Two uprights, 180 mm over their outer faces, carry the arm of a demolition machine on its slewing deck; 120 are needed a year. Measured forward from the slew axis and up from the deck, each holds a 40 mm arm pivot pin at 745 and 145 mm and the lifting cylinder's 40 mm pin at -40 and 155 mm, where a welded 15 mm collar adds bearing length; each pin's locking plate takes an M10 screw 65 mm from the pin, and the cylinder can push 134 kN. The deck ends at 625 mm, the slewing ring's screws lie under it on a 460 mm circle, six hose fittings 20 mm across pass through at 33 and 69 mm height up to 52 mm either side of the axis, a sheet wall at 145 mm straddles them with a notch 195 mm high, and the machine, with its centre of mass 207 mm ahead, is craned by these uprights with 20 kN each on 35 mm holes.

The cylinder's force runs from one pin to the other, so one flat plate should hold both. I laser-cut it from 15 mm S355, weld it to the deck, and only then line bore the pin holes. Half of 134 kN on 15 × 40 mm is 112 MPa at the arm pivot; the collar halves that at the cylinder.

The foot is 828 mm long. It stops 12 mm short of the deck's edge to leave room for the weld, and its tail reaches 215 mm behind the axis. There the plate crosses the ring's screw circle, so the arm's moment goes straight into the ring.

A 170 × 70 mm slot passes the hose fittings. The lifting eye stands 210 mm ahead, almost over the centre of mass and in front of the sheet wall. It is 290 mm above the deck. Its 17.5 mm rims see 20,000 / (2 × 17.5 × 15) = 38 MPa. Behind the eye the top edge dips to pass under the notch.

The model, in CadQuery:

```python
"""Arm bracket. x forward from the slew axis, y above the ground."""

import math
import cadquery as cq

PIN, MAIN_PIN = 30, 40
FLAG_TAIL = {PIN: 55, MAIN_PIN: 65}
FLAG_SCREW = {PIN: 8, MAIN_PIN: 10}
J2 = (745, 690, 215)  # forward of the slew axis, and above the ground
BRACKET_T = 15
J2_BASE = (-40, 700, 0)  # the lifting cylinder's pin, measured likewise; each third value is the direction of the locking plate's screw, in degrees
FRAME_TOP = 450
SEAT_T = 12
RING_H = 45.5
RING_STEP = 10.5
BRACKET_TAIL, WINDOW_AT, WINDOW = -215, (0, 51), (170, 70)  # the brackets reach the ring's rear bolts; the hose fittings pass the window, whose height is from the deck
LIFT_EYE, LIFT_EYE_D, LIFT_EYE_R, LIFT_EYE_FOOT = (210, 835), 35, 35, (290, 172)  # ISO 15818, 20 kN each: over the centre of mass with the arm folded
RING_Z = FRAME_TOP + SEAT_T
DECK_Z, DECK_T = RING_Z + RING_H + RING_STEP + SEAT_T, 15
FLOOR = DECK_Z + DECK_T
BODY_FRONT = -630
SKIN = 3
SEAM = 2


def polar(r, angle, about=(0, 0)):
    return about[0] + r * math.cos(math.radians(angle)), about[1] + r * math.sin(math.radians(angle))


def contour(*marks):
    """A plate's outline, anticlockwise. (x, y) is a corner, (x, y, -r) a corner blended with r, (x, y, r) an eye that the outline runs round."""
    marks = [(cq.Vector(m[0], m[1]), m[2] if len(m) > 2 else 0) for m in marks]
    normals = []
    for (a, ra), (b, rb) in zip(marks, marks[1:] + marks[:1]):
        normals.append(math.atan2((b - a).y, (b - a).x) - math.acos((max(ra, 0) - max(rb, 0)) / (b - a).Length))
    arcs = []
    for k, (centre, r) in enumerate(marks):
        start, turn = normals[k - 1], (normals[k] - normals[k - 1]) % math.tau
        if r < 0:
            turn -= math.tau * (turn > math.pi)
            r = math.copysign(r, turn)
            centre = centre - cq.Vector(math.cos(start + turn / 2), math.sin(start + turn / 2)) * (r / math.cos(turn / 2))
        arcs.append([centre + cq.Vector(math.cos(start + f * turn), math.sin(start + f * turn)) * r for f in (0, 0.5, 1)])
    edges = []
    for arc, following in zip(arcs, arcs[1:] + arcs[:1]):
        if (arc[0] - arc[2]).Length > 1e-6:
            edges.append(cq.Edge.makeThreePointArc(*arc))
        edges.append(cq.Edge.makeLine(arc[2], following[0]))
    return cq.Wire.assembleEdges(edges)


def pin_holes(plate, places, d):
    """A pin's bore, and the tapped hole for its flag."""
    return (
        plate.pushPoints([p[:2] for p in places])
        .hole(d)
        .pushPoints([polar(FLAG_TAIL[d], p[2], p) for p in places])
        .hole(FLAG_SCREW[d])
    )


DECK_FRONT = BODY_FRONT + SKIN + SEAM

outline = contour(
    (BRACKET_TAIL, FLOOR),
    (-DECK_FRONT - 12, FLOOR),
    (*J2[:2], 58),
    (400, 700, -400),
    (LIFT_EYE_FOOT[0], 715, -40),
    (*LIFT_EYE, LIFT_EYE_R),
    (LIFT_EYE_FOOT[1], 730, -20),
    (*J2_BASE[:2], 56),
    (BRACKET_TAIL, FLOOR + 40, -20),
)

plate = (
    cq.Workplane("XY")
    .add(outline)
    .toPending()
    .extrude(BRACKET_T)
    .faces(">Z")
    .workplane(origin=(0, 0, 0))
    .pushPoints([LIFT_EYE])
    .hole(LIFT_EYE_D)
)
plate = pin_holes(plate, [J2, J2_BASE], MAIN_PIN)
plate = (
    plate.pushPoints([(WINDOW_AT[0], FLOOR + WINDOW_AT[1])])
    .slot2D(*WINDOW)
    .cutThruAll()
)

result = plate
```
